A pump's ball screw turns at about 24 rpm while it pushes down with 28.6 kN (68.9 N/mm² × 415.5 mm²), or 34.4 kN when the overload key shears, and its shoulder, only 26 mm across, is too small to sit on the thrust bearing directly. This part carries the load from that shoulder to the rotating washer of a 51208 bearing, which has a 40 mm bore, is 6.4 mm thick, runs on a 54 mm ball circle and asks for an abutment of at least 57 mm. The screw's journal is 20.01 mm, its shoulder can be ground anywhere up to 60 mm above the washer, and the side plates stand 81 mm apart; we build 400 pumps a year.

The load arrives on a narrow ring and has to leave on a wide one. The flange is 58 mm across, 1 mm over the bearing's smallest abutment, and 14 mm high. Spreading at 45 degrees from the 26 mm shoulder, the load reaches 26 + 2 × 14 = 54 mm, which is the ball circle, so the washer is backed where the balls press.

Under the shoulder the contact area is π/4 × (26² − 20.04²) = 215 mm², and 34.4 kN gives 160 MPa. C45 steel bears that without hardening. The collar is turned from bar and blackened.

A 40 mm spigot below the flange centres the washer. It is 6 mm long, so it ends inside the 6.4 mm washer and can't touch the standing race. The bore is 20.04 mm, which slides over the journal with 0.03 mm play. Bore, spigot and bearing face are turned in one chucking to run true together.

CAD program (CadQuery, mm):

```python
"""Thrust collar."""

import cadquery as cq

PRESS = 0.01  # interference of the bearings' rings
THRUST_BORE = 40
SCREW_JOURNAL, COLLAR_D, COLLAR_H = 20, 58, 14  # the 51208 takes a shaft abutment of 57 or more
COLLAR_BORE = SCREW_JOURNAL + 4 * PRESS


def solid_section(profile, bore=0):
    """The half section inside a turned outline of (radius, z)."""
    points = [(bore / 2, profile[0][1]), *profile, (bore / 2, profile[-1][1])]
    return cq.Workplane("XZ").polyline(points).close()


COLLAR = [(THRUST_BORE / 2 - 0.5, -6), (THRUST_BORE / 2, -5), (THRUST_BORE / 2, 0), (COLLAR_D / 2, 0), (COLLAR_D / 2, COLLAR_H)]

collar = solid_section(COLLAR, COLLAR_BORE).revolve(360, (0, 0), (0, 1))

result = collar
```
